Under a drone's satellite receiver lies this conducting sheet, which gives the antenna a ground and screens it from the radio below. The receiver is 36 mm across and sits on top. Two M2 screws at 12 mm either side of its centre come up through a nylon table 39 mm across, through this part, into threads 4.5 mm deep; the screws reach 3.5 mm above the table. A plug of 7.5 x 4.2 mm hangs down at the centre. The canopy leaves about 58 mm across at this height. A compass in the receiver forbids magnetic material. It carries no load beyond being clamped. 100 a year.

It must conduct and must not be magnetic, so it is aluminium, 5052 sheet, laser cut and tumbled.

A thickness of 0.46 mm is enough for a part clamped between two flat faces, and it leaves the screws 3 mm of thread in the receiver. The disc is 44 mm across, 4 mm more than the receiver all round, and still 7 mm clear of the canopy on each side. The middle has a 10 mm hole, which passes the plug at any angle, since its diagonal is 8.6 mm. Two 2.4 mm holes take the M2 screws.

The model, in CadQuery:

```python
"""Ground plane."""

import cadquery as cq

SIDES = (-1, 1)
GROUND_D = 44
GROUND_T = 0.46
GNSS_SCREW_Y = 12
M2_CLEAR = 2.4


def ring(outer, inner, height):
    return cq.Workplane("XY").circle(outer / 2).circle(inner / 2).extrude(height)


GNSS_HOLES = [(0, s * GNSS_SCREW_Y) for s in SIDES]


def make_ground_plane():
    holes = (
        cq.Workplane("XY")
        .pushPoints(GNSS_HOLES)
        .circle(M2_CLEAR / 2)
        .extrude(GROUND_T)
    )
    return ring(GROUND_D, 10, GROUND_T).cut(holes)


result = make_ground_plane()
```
